Power leads leave a sawn aluminium frame tube on a spraying drone, and vibration would rub them against its edge; this part protects them. The tube measures 30 × 50 mm outside and 26 × 46 mm inside, and from the centre of its end three inner ridges, 8 mm wide and 3.2 mm high, run along it: one at the middle of one long wall, two on the opposite wall 12 mm either side of the middle. It must go in by hand, stay put without glue, not stand out past the tube's outer faces, and survive wet fertiliser; 120,000 are needed a year.

The edge needs a soft lining that can be squeezed into place, so I mould it in TPU, of a polyether grade: polyester grades break down in wet fertiliser. A flange 1.5 mm thick covers the sawn face and stays 0.4 mm inside the tube's outline. Behind it a thin sleeve reaches 6 mm into the bore.

A bead on the sleeve stands 0.4 mm proud on each side. It slopes at 15° toward the tip, so it slides in. The bore is smooth and gives the bead's square back nothing to catch on, so the bush is held by the friction of the squeezed bead.

The ridges would stop a plain sleeve, so it has three gaps, each 0.4 mm wider than the ridge on both sides. That leaves the ridges' sawn ends bare, where a lead could touch them. Three tabs on the flange reach inward over them, 0.4 mm past each ridge's crest. The tabs' own corners have a radius of only 0.3 mm, which covers the two sharp corners of each crest by 0.2 mm. A 1 mm radius would run right through them, and the least shift would bare them to a lead. The sleeve's wall is only about 0.9 mm, which leaves the opening nearly as large as the bore.

The model, in OpenSCAD:

```openscad
// Tube bush.
// Keeps the cables off the sawn end of a side tube.

$fn = 96;
eps = 0.01;

DRAFT = 1;
TUBE_W = 30;
TUBE_H = 50;
TUBE_WALL = 2;
FRAME_TOP = TUBE_H / 2;

CLIP_SCREWS = [-12, 12];
LANDS = [[-1, 0], for (z = CLIP_SCREWS) [1, z]];
LAND_W = 8;
LAND_H = 3.2;

x = TUBE_W / 2 - TUBE_WALL;
y = FRAME_TOP - TUBE_WALL;

// A rounded panel from z0 to z1; it narrows by the draft on its way.
module pad(x0, x1, y0, y1, radius, z0, z1, draft = DRAFT) {
    h = abs(z1 - z0);
    translate([0, 0, z0])
        mirror([0, 0, z1 < z0 ? 1 : 0])
            hull()
                for (px = [x0 + radius, x1 - radius], py = [y0 + radius, y1 - radius])
                    translate([px, py, 0])
                        cylinder(h = h, r1 = radius, r2 = radius - h * tan(draft));
}

module bore(more, z0, z1, draft = DRAFT) {
    pad(-x - more, x + more, -y - more, y + more, 2 + more, z0, z1, draft);
}

// Room for a land in the wall, with sharp corners.
module land() {
    w = 4;
    l = LAND_W + 0.8;
    h = 6 + 2 * eps;
    inset = 2 * h * tan(DRAFT);
    translate([x, 0, -6 - eps])
        linear_extrude(height = h, scale = [(w - inset) / w, (l - inset) / l])
            square([w, l], center = true);
}

module tab() {
    pad(x - LAND_H - 0.4, x + 1, -LAND_W / 2 - 0.2, LAND_W / 2 + 0.2, 0.3, 0, 1.5, 3);
}

module at_lands() {
    for (l = LANDS)
        translate([0, l[1], 0])
            mirror([l[0] < 0 ? 1 : 0, 0, 0])
                children();
}

module tube_bush() {
    difference() {
        union() {
            bore(1.6, 0, 1.5, 3);
            difference() {
                union() {
                    bore(0, 0, -6);
                    bore(0.4, -3, -5, 15);
                }
                at_lands() land();
            }
        }
        bore(-0.9, 1.5 + eps, -6 - eps);
    }
    // a tab covers the end of each land; its corners are tight, to cover the land's too
    at_lands() tab();
}

tube_bush();
```
